In a toy robot's arm, a knuckle of two halves links upper arm and forearm. This is one half; the same piece serves both arms, turned round.

Heights are from the elbow axis, depths from the seam.

- Upper arm: ends 7.7 mm above the axis. Its 3 mm pin has a collar 5.2 mm across and 0.9 mm thick, starting 1.7 mm below that end. The collar turns all round, pressed up by a ring (2 mm bore, 1.5 mm cord) squeezed to 1.15 mm.
- Other half: holes 1.4 mm across, 1.2 mm deep, 2.1 mm up and 3.55 mm to each side.
- Forearm: slot 7.4 mm wide, 4 mm pivot. A ring on the pivot (4 mm bore, 1.5 mm cord) lies in this half on one arm only, squeezed to 1.2 mm.
- Forearm's stops: 2.43 mm below the axis from 4.5 mm outward when straight; 5.45 mm from the axis at 90 degrees.
- Load: 0.49 N m at the elbow. 100,000 a year.

The pin's collar has to be enclosed, so the seam runs through the pin's axis and the halves are bonded round it. Each is a simple open-and-shut ABS moulding.

At the top a ledge 1.55 mm thick holds the collar, with room below for its ring. Under that, a tongue 3.6 mm deep leaves 0.1 mm to the forearm's slot. It has the elbow's bore and a ring seat 6.5 mm across; the seat stays empty on one arm, which is the price of using one mould for both.

A horn reaches 5.4 mm from the axis, and the tongue's flank reaches as far on the other side. The horn's lower edge meets the forearm when straight, the flank at 90 degrees. Across both halves the straight stop carries 0.49 / 4.95 mm = 99 N on 0.9 x 7.2 mm, or 15 MPa. For the 90 degree stop the flank is flat from 1 mm above the axis up to 4.1 mm at the seam. A flat that began at 3.6 mm would have only about 1.2 mm² across both halves, and 0.49 N m / 3.8 mm = 129 N would make 107 MPa there, where ABS yields at about 45 MPa. Run down to 1 mm it has about 17.5 mm², and 0.49 N m / 2.3 mm = 213 N makes 12 MPa. This counts on both halves, so the other half's designer is asked to run its flat down to 1 mm above the axis too.

Two pegs, 1.3 mm across and 1 mm long, align the halves. The thinnest wall, about 0.7 mm, lies between the two ring seats.

The part in CadQuery (millimetres):

```python
"""Knuckle peg half."""

import cadquery as cq

CORE_DRAFT = 0.7
PLAY = 0.1
END_GAP = 0.15
LEAD_IN = 0.4  # at the mouth of a seat
CORD, BULGE = 1.5, 0.35
RINGS = {"neck": (14, 0.25), "shoulder": (6, 0.35), "lift": (4, 0.35), "swivel": (2, 0.35), "elbow": (4, 0.3), "hip": (5, 0.35), "knee": (6, 0.35)}
ROOM = {name: CORD - squeeze for name, (_, squeeze) in RINGS.items()}
UPPER_ARM = 17.7
COLLAR_AT = 10
ARM_R = 3.6
PIN_R = 1.5
PIN_NECK = 1.7
PIN_COLLAR_T = 0.9
TONGUE_R, TONGUE_HALF, HORN = 4.3, 3.6, 5.4
DISC_R = 6
CUFF_TOP = 2.4
ELBOW_SLOT = TONGUE_HALF + PLAY
PIVOT_D = 4
DOWEL_D = 1.6


def pairs(places):
    return [(side * x, z) for x, z in places for side in (1, -1)]


def turned(*profile):
    """A body of revolution about z, from (radius, z) points that start and end on the axis."""
    return cq.Workplane("XZ").polyline(profile).close().revolve(360, (0, 0, 0), (0, 1, 0))


def mouth(x0, x1, z0, z1):
    """The lead-in of a half seat, where it opens on the seam."""
    return (
        cq.Workplane("XZ")
        .center((x0 + x1) / 2, (z0 + z1) / 2)
        .rect(x1 - x0 + 2 * LEAD_IN, z1 - z0 + 2 * LEAD_IN)
        .extrude(0.9, taper=35)
    )


def pin_seat():
    """The room that two halves leave for the upper arm's pin, and for the ring that presses its collar on the ledge."""
    r, end = RINGS["swivel"][0] / 2 + CORD + BULGE, PIN_NECK + PIN_COLLAR_T + ROOM["swivel"]
    return turned((0, -1), (PIN_R + PLAY, -1), (PIN_R + PLAY, PIN_NECK), (r, PIN_NECK), (r, end), (0, end)).union(mouth(-r, r, PIN_NECK, end))


KNUCKLE_DOWELS = pairs([(3.55, 2.1)])


def twist_seat():
    return pin_seat().rotate((0, 0, 0), (0, 1, 0), 180).translate((0, 0, UPPER_ARM - COLLAR_AT))


def knuckle_half():
    """Built about the elbow: a flared collar, and a tongue whose horn and flank stop the forearm."""
    top, bore = UPPER_ARM - COLLAR_AT - END_GAP, PIVOT_D / 2 + 0.13
    r, floor = PIVOT_D / 2 + 0.07 + ROOM["elbow"], ELBOW_SLOT - CORD - BULGE
    tongue = cq.Workplane("XZ").circle(TONGUE_R).extrude(TONGUE_HALF, taper=CORE_DRAFT)
    horn = (
        cq.Workplane("XZ")
        .polyline([(-HORN, 1), (-TONGUE_R + 0.1, -0.8), (0, -CUFF_TOP), (HORN, -CUFF_TOP), (HORN, DISC_R + 1), (-HORN, DISC_R + 1)])  # the flank is flat from 1 mm above the axis, to carry the stop at 90 degrees
        .close()
        .extrude(TONGUE_HALF, taper=CORE_DRAFT)
    )
    collar = cq.Workplane("XY", origin=(0, -4.5, DISC_R + 0.2)).box(18, 9, 9 - DISC_R - 0.2, centered=(True, True, False))
    envelope = turned((0, top), (ARM_R + 0.5, top), (4.45, DISC_R + 0.8), (4.5, DISC_R), (4.9, 4.9), (5.7, 3.6), (7, 1), (7, -5), (0, -5))
    # the seat of the elbow's ring
    elbow_seat = turned(
        (0, -1), (bore, -1), (bore, floor), (r, floor), (r, TONGUE_HALF - LEAD_IN), (r + 0.3, TONGUE_HALF), (0, TONGUE_HALF)
    ).rotate((0, 0, 0), (1, 0, 0), 90)  # turns +z to -y
    return tongue.union(horn).union(collar).intersect(envelope).cut(twist_seat()).cut(elbow_seat)


dowels = cq.Workplane("XZ").pushPoints(KNUCKLE_DOWELS).circle((DOWEL_D - 0.3) / 2).extrude(1)

result = knuckle_half().mirror("XZ").union(dowels)
```
